Each corner of a window cleaning robot feels the glass with a small foot: four per robot, 240,000 a year. It slides over wet glass, drops past a free edge and must climb back when the robot reverses. It also meets window frames first and rolls along them.

Measure from the foot's axis, heights from the glass. The foot slides and turns in a sleeve, 5.6 mm bore and 7.8 mm outside, from 9.5 to 18 mm high. It drops 3.5 mm and rises 1.5 mm, where the robot's underside at 13.3 mm stops it. A spring, 6.8 mm outside and 6.5 mm long as fitted, pushes it down from the sleeve with 0.45 N. Above the sleeve the foot carries a loose ring, 4.6 mm bore, from 21.5 to 23.9 mm, kept on by a 2.2 mm screw with a washer. The robot's corner reaches 7.8 mm from the axis; the pad plate's notch has a radius of 11.4 mm. A frame that pushes on the foot swings it inward with its sleeve, by up to 6 degrees, about a pivot 6 mm inward of the axis and 26.1 mm high; the glass then lifts the foot by 0.7 mm.

Acetal slides well on glass and in the sleeve and hardly swells in water, so foot and stem are one moulding.

The foot is 18 mm across: 1.2 mm proud of the robot's corner, so it meets a frame first, and 2.4 mm clear of the notch at rest. Swung in fully, its side reaches 6 + 2.9 cos 6° + 20.9 sin 6° = 11.1 mm inward, which leaves 0.3 mm, so the foot can't be made wider. Being round and free to turn, it rolls along the frame.

The sole is a 30-degree cone, 4 mm high. After the full drop of 3.5 mm the glass edge still meets the cone and lifts the foot again. The rim ends at 11.8 mm, which gives the 1.5 mm of rise.

Inside, the foot is a cup, so that spring and sleeve fit into it; its floor at 3 mm seats the spring. The stem is 5.2 mm at its shoulder and tapers wider toward the floor, still free in the sleeve. A 4.4 mm neck above the shoulder is 0.1 mm longer than the ring, so the screw clamps on the neck and the ring stays loose.

The model, in build123d:

```python
"""Probe foot."""

import functools
import math
from build123d import *

THIN = 1.5
DRAFT = 0.5
SMALL_PILOT = 1.8
FOOT_D, FOOT_H, FOOT_EDGE = 18, 11.8, 0.8
SOLE_H, SOLE_ANGLE, FOOT_FLOOR = 4, 30, 3  # the sole is a cone that is higher than the drop, so that the foot rides back on to the glass
STEM_D, NECK_D, STEM_TOP = 5.2, 4.4, 24
PROBE_DROP = 3.5
SLEEVE_D = 7.8
SLEEVE_TOP = 18
TRIGGER_Z = SLEEVE_TOP + PROBE_DROP
LOW = (Align.CENTER, Align.CENTER, Align.MIN)


def slope(degrees):
    return math.tan(math.radians(degrees))


def outline_of(*points):
    with BuildSketch() as outline:
        with BuildLine():
            Polyline(*points, close=True)
        make_face()
    return outline.sketch


def boss(at, d, root, tip, lean=DRAFT, mode=Mode.ADD):
    """A feature: round bosses, d across at the height tip and wider toward root."""
    ends = (d / 2 + abs(tip - root) * slope(lean), d / 2)
    with Locations(*[(x, y, min(root, tip)) for x, y in at]):
        if lean:
            Cone(*(ends if tip > root else ends[::-1]), abs(tip - root), align=LOW, mode=mode)
        else:
            Cylinder(d / 2, abs(tip - root), align=LOW, mode=mode)


def hole(at, d, mouth, end, lean=0):
    boss(at, d, mouth, end, lean, Mode.SUBTRACT)


def pilot_hole(at, d, mouth, end):
    """A feature: cored holes for thread-forming screws, straight where the thread grips and drafted beyond."""
    grip = mouth + math.copysign(3 * d, end - mouth)
    hole(at, d, mouth, grip)
    hole(at, d - 2 * abs(end - grip) * slope(0.7), grip, end, 0.7)


O = [(0, 0)]


@functools.cache
def make_probe_foot():
    """It turns freely with its stem in the sleeve, and so rolls along a frame or a rubber seal."""
    rim, inner = FOOT_D / 2, FOOT_D / 2 - 1.8
    side = rim - (FOOT_H - SOLE_H) * slope(0.7)
    with BuildPart() as foot:
        with BuildSketch(Plane.XZ) as section:
            add(outline_of((0, 0), (side - SOLE_H / slope(SOLE_ANGLE), 0), (side, SOLE_H), (rim, FOOT_H), (inner, FOOT_H), (inner - 0.1, SOLE_H + 0.9), (SLEEVE_D / 2, FOOT_FLOOR), (0, FOOT_FLOOR)))
            fillet([v for v in section.vertices() if v.X >= side - 0.01 or v.X > 1 > v.Y], FOOT_EDGE)
        revolve(axis=Axis.Z)
        boss(O, STEM_D, FOOT_FLOOR, TRIGGER_Z)
        boss(O, NECK_D, TRIGGER_Z, STEM_TOP, 0)
        pilot_hole(O, SMALL_PILOT, STEM_TOP, STEM_TOP - 8)
        hole(O, 1.8, 0, STEM_TOP - 8 - THIN, DRAFT)
    return foot.part


result = make_probe_foot()
```
